This is the journal of a dry-running pivot in a body-worn linkage. The fixed link is a 25 mm square tube with 1.2 mm walls, with a 12.1 mm hole in the wall nearer the moving link and an 8.4 mm hole in the far one. The moving link is 25 mm thick and turns on two plastic bushes of 12.06 mm bore; on each side of it lie a 1 mm flange and 1 mm of room for a shim ring, with 0.2 mm of end play. An M8 bolt or rod at 10 N m passes through everything, and must not stop the motion. The worst load is 900 N at the moving link's middle, in dust but not rain; sixteen a year.

If the bolt clamps the sleeve and not the moving link, it can be fully tightened and the link still turns. The sleeve passes the 12.1 mm hole and stands on the far wall, so it also keeps the fixed tube from being crushed. Its length is 23.8 mm inside that tube plus 25 + 4 + 0.2 mm outside: 53 mm.

Bright 304 tube, 12 × 1.5 mm, serves without turning, if it is ordered as drawn and not annealed. Its outside is the running surface, it won't rust without grease, and its 9 mm bore clears the bolt. Such tube may be 0.1 mm over or under size, and would then jam or rattle in the 12.06 mm bushes, so a length is picked that measures 11.95 to 12 mm outside. Sawing and tumbling are the only work.

The bolt pulls about 10 / (0.2 × 0.008) = 6.25 kN, or 126 MPa on 49.5 mm². The 900 N load, 14.5 mm out, adds about 112 MPa of bending at one edge. The sum exceeds what annealed 304 bears, so the sleeve relies on the strength of drawn tube, and this is to be tested.

CAD program (CadQuery, mm):

```python
"""Link sleeve."""

import cadquery as cq

SMALL, LARGE = 25, 30
WALL = {SMALL: 1.2, LARGE: 2}
JOURNAL = 12
END_PLAY = 0.2
SHIM_RING = 1
DRY_FLANGE = 1
LINK_GAP = DRY_FLANGE + SHIM_RING  # between two links
LINK_JOURNAL = SMALL + 2 * LINK_GAP + END_PLAY
LINK_SLEEVE, LINK_SLEEVE_WALL = LINK_JOURNAL + SMALL - WALL[SMALL], 1.5


def tube_length(d, wall, length):
    return cq.Workplane("XY").circle(d / 2).circle(d / 2 - wall).extrude(length)


result = tube_length(JOURNAL, LINK_SLEEVE_WALL, LINK_SLEEVE)
```
